- Drives a valve through a 64 mm stroke, and can be caught at the open end if the air fails.
- Datum: the front end wall of a 45 mm bore; the rear wall is at 93 mm.
- Rod: 12 mm, leaving forward, with an M8 stud 13 mm long.
- Buffers: one polyurethane ring at each end, 25.6 x 17 x 3 mm.
- Catch: a sprung 6 mm pin, its tip chamfered 0.5 mm, enters from the side at 83.7 mm. Its tip rests 17.5 mm from the bore's axis and can lift 3.5 mm. The returning piston must lift it, then be held within 0.5 mm of fully open.
- Held load: up to 2.1 kN forward.
- Air: 0.45 to 0.6 MPa on either side, 5 to 60 °C.
- 800 a year; all are to be alike.

Length comes first: 93 mm of bore less 64 mm of stroke leaves 29 mm. The buffers stand 1.5 mm proud at each end, so the piston is 26 mm long. I turn it from 6061 bar, which is light and quick to cut.

The front skirt is 44.6 mm across. One groove takes a PTFE wear band, so aluminium does not run on aluminium. The other takes a 39 x 3.5 mm O-ring, squeezed 14%.

Behind the skirt is a 34 mm waist, then a 41 mm collar. The collar's rear edge has a 3 mm ramp that lifts the pin as the piston returns. The ramp starts level with the pin's tip, whose chamfer leaves 0.5 mm for tolerances. The pin then drops into the waist and overlaps the collar's flat front by 3 mm, with 0.3 mm of play. It touches along a line, so a full-load catch will mark the aluminium slightly.

The M8 thread is 15 mm deep. Two 4 mm spanner holes in the front face hold the piston while the rod is tightened.

CAD program (FreeCAD, mm):

```python
"""Piston.

x runs rearward from the piston's own front face, which stands 1.5 mm behind
the bore's front end wall when the piston is fully forward.
"""

import FreeCAD as App
import Part
from FreeCAD import Vector

PITCH = {2.5: 0.45, 3: 0.5, 4: 0.7, 5: 0.8, 6: 1, 8: 1.25, 9.73: 0.907}
LIFT, CAM_TRAVEL = 55, 9  # straight travel of the gate, then the pistons' further travel
STROKE = LIFT + CAM_TRAVEL
BLOCK_L = 110
BORE_X = 17
BUMPER_T = 3
BUMPER_SEAT = 26
BUMPER_SINK = 1.5
PISTON_D, PISTON_TAP, SPANNER_Y, SPANNER_HOLE = 44.6, 15, 16.5, (4, 4)
PISTON_L = BLOCK_L - BORE_X - STROKE - 2 * (BUMPER_T - BUMPER_SINK)
BAND_X, BAND_W, BAND_ID, SEAL_X, SEAL_W, SEAL_ID = 2, 4, 42, 8, 4.7, 39
SKIRT_L, WAIST_D, COLLAR_X, COLLAR_D, COLLAR_RAMP = 14.5, 34, 21.5, 41, 3
STUD_D = 8
X = Vector(1, 0, 0)
SIDES = (-1, 1)


def sunk(point, direction, d, depth):
    return Part.makeCylinder(d / 2, depth, point, direction)


def drilled(point, direction, d, depth):
    tip = Part.makeCone(d / 2, 0, 0.3 * d, point + direction * depth, direction)
    return sunk(point, direction, d, depth).fuse(tip)


def core(size):
    """The tap drill for a thread."""
    return round(size - PITCH[size] + 0.001, 1 if size > 3 else 2)


def core_depth(size, depth):
    return depth + 1.6 * PITCH[size]


def tapped(point, direction, size, depth):
    drill = drilled(point, direction, core(size), core_depth(size, depth))
    return sunk(point, direction, size, depth).fuse(drill)


outline = [
    (0, 0),
    (0, PISTON_D / 2),
    (BAND_X, PISTON_D / 2),
    (BAND_X, BAND_ID / 2),
    (BAND_X + BAND_W, BAND_ID / 2),
    (BAND_X + BAND_W, PISTON_D / 2),
    (SEAL_X, PISTON_D / 2),
    (SEAL_X, SEAL_ID / 2),
    (SEAL_X + SEAL_W, SEAL_ID / 2),
    (SEAL_X + SEAL_W, PISTON_D / 2),
    (SKIRT_L, PISTON_D / 2),
    (SKIRT_L, WAIST_D / 2),
    (COLLAR_X, WAIST_D / 2),
    (COLLAR_X, COLLAR_D / 2),
    (PISTON_L - COLLAR_RAMP, COLLAR_D / 2),
    (PISTON_L, COLLAR_D / 2 - COLLAR_RAMP),
    (PISTON_L, 0),
    (0, 0),
]
profile = Part.Face(Part.makePolygon([Vector(x, y, 0) for x, y in outline]))
piston = profile.revolve(Vector(0, 0, 0), X, 360)

piston = piston.cut(sunk(Vector(0, 0, 0), X, BUMPER_SEAT, BUMPER_SINK))
piston = piston.cut(sunk(Vector(PISTON_L, 0, 0), X * -1, BUMPER_SEAT, BUMPER_SINK))
piston = piston.cut(tapped(Vector(BUMPER_SINK, 0, 0), X, STUD_D, PISTON_TAP))
for s in SIDES:
    piston = piston.cut(drilled(Vector(0, s * SPANNER_Y, 0), X, *SPANNER_HOLE))

result = piston.removeSplitter()
Part.show(result)
```
